This part closes the drive end of a servo motor, carries its front bearing and bolts to the machine; 20,000 a year, in coolant spray at up to 90 °C. From the flange face (z positive into the motor, x to the right seen from behind), the machine offers a 95 H7 bore 8 mm deep, a 100 mm square face and four M8 screws on a 115 mm circle at 45°, while the housing starts at z = 17 with a 90 JS7 bore, M5 threads at (45.5, 27.5) and its quarter turns, and a 4 mm dowel at (46.4, −18) standing 5 mm out. A 25 × 52 × 15 bearing at z = 3 to 18 is held both ways under 670 N radial and 260 N axial, a 42 × 7 seal starts at z = −6.5, a 33 mm shaft ring turns just ahead of the bearing, and live end turns at radius 28 to 40, from z = 24.9 sloping to 23, need 2.8 mm of air.

Bearing, pilot and housing must share one axis, so the shape is die-cast in A380 for the volume and its fits are turned.

- The 89.99 mm spigot and 52 mm bearing seat are cut in one chucking. The dowel hole is 4.2 mm, so the dowel only clocks the shield.
- The bearing rests on a shoulder at z = 3, and a groove behind it takes a retaining ring. An O-ring groove in the seat stops the outer ring from creeping.
- Another O-ring groove, 1.2 mm deep, seals the spigot.
- The M5 heads sink into 6 mm notches at the flange's edges, 1 mm below the machine's face.
- From behind, a room round the bearing boss leaves a front wall of about 3 to 5 mm, which saves metal and casts evenly. Eight radial ribs brace the boss.
- The boss ends at z = 21.5 and the spigot's mouth is chamfered 1.2 mm, which keeps about 3 mm from the end turns.
- A 38 mm opening clears the shaft ring.

The part in FreeCAD (millimetres):

```python
"""Front shield."""

import math
import FreeCAD as App
import Part
from FreeCAD import Vector

FRAME = 100
HOUSING_AT = 17
STOCK = 0.8  # machining stock on the die castings
DRAFT = 1
INNER_DRAFT = 2
CAST_FILLET = 0.6
LEAD_IN = 0.5
EDGE_BREAK = 0.4  # on the faced edges that a hand meets
CAST_BREAK = STOCK + EDGE_BREAK  # a chamfer that is cast through the stock, so that the facing cut leaves the edge broken
SPIGOT = 5
SHIELD_PLAY = 0.01  # a transition fit, which centres each shield in the housing within 0.02
ROOM_CHAMFER = 1.2  # inside the spigot's mouth: it keeps the spigot 3 from the end turns
GLAND_W, GLAND_DEPTH = 2, 1.2
DOWEL_D, DOWEL_L = 4, 10
SCREW_CLEARANCE = 5.5
FRONT_BEARING = (25, 52, 15)  # 6205
SEAL = (25, 42, 7)  # DIN 3760 AS
SEAL_AT = -6.5
FRONT_BEARING_AT = 3
SEAT_GLAND_DEPTH = 1.3  # an O-ring in each main bearing's seat keeps the outer ring from creeping in the warm aluminium
BORE_RING = (55, 2, 4.7, 6.7, 2.5)  # DIN 472 52 x 2
RING_PLAY = 0.1
FLANGE_CORNER_D, FLANGE_EDGE_R = 135, 2
MOUNT_PCD, MOUNT_HOLE = 115, 9
PILOT_D = 95
PILOT_H = 7
RECESS_D, HUB_D, RECESS_SLOPE = 76, 50, 1.3
FRONT_SCREW = (45.5, 27.5)
NOTCH_W, NOTCH_DEPTH, NOTCH_DRAFT = 11, 6, 1.5
FRONT_SPIGOT_D = 90
FRONT_ROOM_D, FRONT_BOSS_D, FRONT_WALL, FRONT_CORED = 85, 61, 3.5, 12
FRONT_BOSS_END = 21.5  # 3 short of the end turns
SEAL_SHOULDER_D, BEARING_RELIEF_D = 38, 46
RIB_W = 2
RIBS = 8
CORNER_CORE_D, SIDE_CORE_D, SIDE_CORE = 6.5, 3.9, (46.4, 18)  # cores that thin the shields' corners
ARC_CORE_R, ARC_CORE_W, ARC_CORE_ANGLE, ARC_CORED = 47.6, 3.2, 18, 10
REAR_SCREW = (44.5, -26)

ORIGIN, AXIS = Vector(0, 0, 0), Vector(0, 0, 1)


def polar(radius, angle):
    return radius * math.cos(math.radians(angle)), radius * math.sin(math.radians(angle))


def turned(point, angle):
    """A point, turned about the axis."""
    c, s = polar(1, angle)
    return point[0] * c - point[1] * s, point[0] * s + point[1] * c


def pattern(points, count):
    return [turned(p, k * 360 / count) for k in range(count) for p in points]


def lean(height, angle):
    return height * math.tan(math.radians(angle))


def edges_at(shape, z):
    return [e for e in shape.Edges if abs(e.CenterOfMass.z - z) < 0.01]


def revolved(points):
    """A closed outline of (radius, z), revolved about the axis; a third number rounds that corner."""
    places = [Vector(p[0], 0, p[1]) for p in points]
    corners = []
    for i, p in enumerate(points):
        here = places[i]
        if len(p) == 3:
            back = (places[i - 1] - here).normalize()
            ahead = (places[(i + 1) % len(places)] - here).normalize()
            half = back.getAngle(ahead) / 2
            reach = p[2] / math.tan(half)
            middle = here + (back + ahead).normalize() * (p[2] / math.sin(half) - p[2])
            corners.append((here + back * reach, middle, here + ahead * reach))
        else:
            corners.append((here,))
    edges = []
    for i, corner in enumerate(corners):
        if len(corner) == 3:
            edges.append(Part.Arc(*corner).toShape())
        edges.append(Part.LineSegment(corner[-1], corners[(i + 1) % len(corners)][0]).toShape())
    return Part.Face(Part.Wire(edges)).revolve(ORIGIN, AXIS, 360)


def to_axis(profile):
    """The solid between the axis and a profile."""
    return revolved([(0, profile[0][1]), *profile, (0, profile[-1][1])])


def ring(inner_d, outer_d, start, end):
    return revolved([(inner_d / 2, start), (outer_d / 2, start), (outer_d / 2, end), (inner_d / 2, end)])


FRONT_SCREWS = pattern([FRONT_SCREW], 4)
REAR_SCREWS = pattern([REAR_SCREW], 4)
FRONT_DOWEL, REAR_DOWEL = (SIDE_CORE[0], -SIDE_CORE[1]), SIDE_CORE
DOWEL_DEPTH, DOWEL_SLIP_D = DOWEL_L / 2 + 1.5, DOWEL_D + 0.2
MOUNT_HOLES = pattern([polar(MOUNT_PCD / 2, 45)], 4)
FRONT_END = HOUSING_AT + SPIGOT
PILOT_PROFILE = [(PILOT_D / 2 - LEAD_IN, -PILOT_H), (PILOT_D / 2, LEAD_IN - PILOT_H), (PILOT_D / 2, 0)]
SEAL_BORE = [(SEAL[1] / 2 + 0.3, -PILOT_H), (SEAL[1] / 2, 0.8 - PILOT_H), (SEAL[1] / 2, SEAL_AT + SEAL[2]),
             (SEAL_SHOULDER_D / 2, SEAL_AT + SEAL[2]), (SEAL_SHOULDER_D / 2, FRONT_BEARING_AT)]
FRONT_BEARING_BORE = [(FRONT_BEARING[1] / 2 + LEAD_IN, FRONT_BOSS_END), (FRONT_BEARING[1] / 2, FRONT_BOSS_END - LEAD_IN),
                      (FRONT_BEARING[1] / 2, FRONT_BEARING_AT), (BEARING_RELIEF_D / 2, FRONT_BEARING_AT),
                      (BEARING_RELIEF_D / 2, FRONT_BEARING_AT - 0.6), (SEAL_SHOULDER_D / 2, FRONT_BEARING_AT - 0.6)]
BORE_RING_AT = FRONT_BEARING_AT + FRONT_BEARING[2]
BORE_RING_GROOVE = (BORE_RING[0], BORE_RING_AT, BORE_RING_AT + BORE_RING[1] + RING_PLAY)
SPIGOT_R = (FRONT_SPIGOT_D - SHIELD_PLAY) / 2
FRONT_SPIGOT = [(SPIGOT_R - LEAD_IN, FRONT_END), (SPIGOT_R, FRONT_END - LEAD_IN), (SPIGOT_R, HOUSING_AT)]
GLAND_AT = HOUSING_AT + (SPIGOT - LEAD_IN) / 2
FRONT_GLAND = (FRONT_SPIGOT_D - 2 * GLAND_DEPTH, GLAND_AT - GLAND_W / 2, GLAND_AT + GLAND_W / 2)
# The chamfer inside the spigot's end; it runs on into the room
RUN_OUT = 0.3
FRONT_MOUTH = [(FRONT_ROOM_D / 2 + ROOM_CHAMFER, FRONT_END),
               (FRONT_ROOM_D / 2 - RUN_OUT, FRONT_END - ROOM_CHAMFER - RUN_OUT),
               (FRONT_ROOM_D / 2 - RUN_OUT, FRONT_END)]
# The O-ring groove in the middle of the bearing's seat
SEAT_GLAND_AT = FRONT_BEARING_AT + FRONT_BEARING[2] / 2
FRONT_SEAT_GLAND = (FRONT_BEARING[1] + 2 * SEAT_GLAND_DEPTH, SEAT_GLAND_AT - GLAND_W / 2, SEAT_GLAND_AT + GLAND_W / 2)


def ribbed(room, boss_d, foot, height):
    """The room round a bearing boss, less its radial ribs."""
    top, start, end = foot + height, boss_d / 2 - 2, boss_d - 2
    half, foot_half = RIB_W / 2, RIB_W / 2 + lean(height, INNER_DRAFT)
    rib = Part.makeWedge(start, foot, -foot_half, -half, start, end, top, foot_half, half, end)
    rib = rib.rotated(ORIGIN, Vector(1, 0, 0), 90)
    shape = revolved(room).cut([rib.rotated(ORIGIN, AXIS, k * 360 / RIBS) for k in range(RIBS)])

    # The roots of the ribs, but not the long edges of their tops
    pitch = 2 * math.pi / RIBS
    roots = []
    for e in shape.Edges:
        c = e.CenterOfMass
        angle = math.atan2(c.y, c.x)
        aside = math.hypot(c.x, c.y) * math.sin(angle - round(angle / pitch) * pitch)
        if abs(aside) < RIB_W and (c.z < top - 0.01 or (c.z < top + 0.01 and e.Length < 2 * RIB_W)):
            roots.append(e)
    return shape.makeFillet(CAST_FILLET, roots)


def corner_core(point, d, face, depth):
    """A tapered pin from the shield's joint face."""
    core = Part.makeCone(d / 2 - lean(depth, 2.5), d / 2, depth, Vector(*point, face - depth))
    return core.makeFillet(CAST_FILLET, edges_at(core, face - depth))


def arc_outline(z, r):
    """A slot along an arc about the axis, with r as half its width."""
    def at(radius, angle, height=z):
        return Vector(*polar(radius, angle), height)

    a, b = 45 - ARC_CORE_ANGLE / 2, 45 + ARC_CORE_ANGLE / 2
    inner, outer = ARC_CORE_R - r, ARC_CORE_R + r
    arcs = [Part.Arc(at(outer, a), at(outer, 45), at(outer, b)),
            Part.Arc(at(outer, b), at(ARC_CORE_R, b) + at(r, b + 90, 0), at(inner, b)),
            Part.Arc(at(inner, b), at(inner, 45), at(inner, a)),
            Part.Arc(at(inner, a), at(ARC_CORE_R, a) + at(r, a - 90, 0), at(outer, a))]
    return Part.Wire([arc.toShape() for arc in arcs])


def front_hollows():
    """The ribbed room round the bearing boss, and the cores in the joint face."""
    face, rear = HOUSING_AT + STOCK, FRONT_END + STOCK
    slope = lean(rear - FRONT_WALL, INNER_DRAFT)
    room = [(FRONT_BOSS_D / 2, rear), (FRONT_BOSS_D / 2 + slope, FRONT_WALL, 1.5), (RECESS_D / 2 - 1, FRONT_WALL, 2),
            (FRONT_ROOM_D / 2 - slope - 0.2, -2, 1), (FRONT_ROOM_D / 2, rear)]
    hollows = [ribbed(room, FRONT_BOSS_D, -2, 16)]
    hollows += [corner_core(p, SIDE_CORE_D, face, FRONT_CORED) for p in pattern([FRONT_DOWEL, REAR_DOWEL], 4)]
    hollows += [corner_core(p, CORNER_CORE_D, face, FRONT_CORED) for p in REAR_SCREWS]
    floor = face - ARC_CORED
    arc_core = Part.makeLoft([arc_outline(face, ARC_CORE_W / 2),
                              arc_outline(floor, ARC_CORE_W / 2 - lean(ARC_CORED, INNER_DRAFT))], True, True)
    arc_core = arc_core.makeFillet(CAST_FILLET, edges_at(arc_core, floor))
    hollows += [arc_core.rotated(ORIGIN, AXIS, 90 * k) for k in range(4)]
    return hollows


def flange_outline(z, inset):
    """The square with its corners cut by a circle, and the edges between them rounded."""
    x = FRAME / 2 - FLANGE_EDGE_R
    y = math.sqrt((FLANGE_CORNER_D / 2 - FLANGE_EDGE_R) ** 2 - x ** 2)
    angle = math.degrees(math.atan2(y, x))
    side, r = FRAME / 2 - inset, FLANGE_EDGE_R - inset
    edges = []
    for turn in (0, 90, 180, 270):
        edges += [
            Part.makeLine(Vector(*turned((side, -y), turn), z), Vector(*turned((side, y), turn), z)),
            Part.makeCircle(r, Vector(*turned((x, y), turn), z), AXIS, turn, turn + angle),
            Part.makeCircle(FLANGE_CORNER_D / 2 - inset, Vector(0, 0, z), AXIS, turn + angle, turn + 90 - angle),
            Part.makeCircle(r, Vector(*turned((y, x), turn), z), AXIS, turn + 90 - angle, turn + 90),
        ]
    return Part.Wire(edges)


def notch_outline(z, r):
    x, y = FRONT_SCREW
    end = x + NOTCH_W
    return Part.Wire([
        Part.LineSegment(Vector(x, y - r, z), Vector(end, y - r, z)).toShape(),
        Part.Arc(Vector(end, y - r, z), Vector(end + r, y, z), Vector(end, y + r, z)).toShape(),
        Part.LineSegment(Vector(end, y + r, z), Vector(x, y + r, z)).toShape(),
        Part.Arc(Vector(x, y + r, z), Vector(x - r, y, z), Vector(x, y - r, z)).toShape(),
    ])


def screw_notches(z, width, height, taper):
    notch = Part.makeLoft([notch_outline(z, width / 2),
                           notch_outline(z + height, width / 2 - lean(height, taper))], True, True)
    return [notch.rotated(ORIGIN, AXIS, 90 * k) for k in range(4)]


def front_shield_body():
    """The shield with its joint face and spigot finished, and with stock on its front."""
    front, parting = -PILOT_H - STOCK, HOUSING_AT + STOCK
    body = Part.makeLoft([flange_outline(HOUSING_AT, lean(STOCK, DRAFT)),
                          flange_outline(-STOCK, lean(parting + STOCK, DRAFT))], True, True)
    # Chamfers round the flange face, and at the mouths of its notches and mounting holes
    body = body.makeChamfer(CAST_BREAK, edges_at(body, -STOCK))
    body = body.makeChamfer(EDGE_BREAK, edges_at(body, HOUSING_AT))
    notch_mouth = NOTCH_W + 2 * (CAST_BREAK - lean(EDGE_BREAK - front, NOTCH_DRAFT))
    body = body.cut(screw_notches(-STOCK, notch_mouth, 2 * CAST_BREAK, 45))
    sink = MOUNT_HOLE / 2 + CAST_BREAK
    body = body.cut([Part.makeCone(sink, 0, sink, Vector(x, y, -STOCK)) for x, y in MOUNT_HOLES])
    # Pilot and spigot
    body = body.fuse(to_axis([(PILOT_D / 2 + 0.3, front), (PILOT_D / 2 + 0.7, 2 * CAST_BREAK)]))
    body = body.fuse(to_axis(FRONT_SPIGOT)).removeSplitter()
    # Notches that sink the four screws
    body = body.cut(screw_notches(front, NOTCH_W, NOTCH_DEPTH - front, NOTCH_DRAFT))
    # Recess round the hub
    body = body.cut(revolved([
        (HUB_D / 2, front + CAST_BREAK), (HUB_D / 2 - CAST_BREAK, front),
        (RECESS_D / 2 + CAST_BREAK, front), (RECESS_D / 2, front + CAST_BREAK),
        (RECESS_D / 2 - RECESS_SLOPE, 0, 1.5), (HUB_D / 2 + RECESS_SLOPE, 0, 1.5)]))
    return body.cut(front_hollows())


part = front_shield_body()

# What the lathe takes off the front: the end face, the pilot, and the flange behind it
beyond = -PILOT_H - 2 * STOCK
skimmed = revolved([(0, -PILOT_H), *PILOT_PROFILE, (FRAME, 0), (FRAME, beyond), (0, beyond)])
for tool in (skimmed, to_axis(SEAL_BORE), to_axis(FRONT_BEARING_BORE),
             ring(0, RECESS_D, FRONT_BOSS_END, FRONT_END), ring(0, *BORE_RING_GROOVE), ring(0, *FRONT_SEAT_GLAND),
             revolved(FRONT_MOUTH), ring(FRONT_GLAND[0], FRAME, *FRONT_GLAND[1:])):
    part = part.cut(tool)

through = FRONT_END + 2 * PILOT_H
for x, y in MOUNT_HOLES:
    part = part.cut(Part.makeCylinder(MOUNT_HOLE / 2, through, Vector(x, y, -PILOT_H)))
    part = part.cut(Part.makeCone(MOUNT_HOLE / 2, MOUNT_HOLE / 2 + EDGE_BREAK, EDGE_BREAK,
                                  Vector(x, y, HOUSING_AT - EDGE_BREAK)))
for x, y in FRONT_SCREWS:
    part = part.cut(Part.makeCylinder(SCREW_CLEARANCE / 2, through, Vector(x, y, -PILOT_H)))

# A blind hole with the drill's point
dowel_hole = revolved([(0, 0), (DOWEL_SLIP_D / 2, 0), (DOWEL_SLIP_D / 2, -DOWEL_DEPTH),
                       (0, -DOWEL_DEPTH - lean(DOWEL_SLIP_D / 2, 20))])
part = part.cut(dowel_hole.translated(Vector(*FRONT_DOWEL, HOUSING_AT)))

result = part.removeSplitter()
Part.show(result)
```
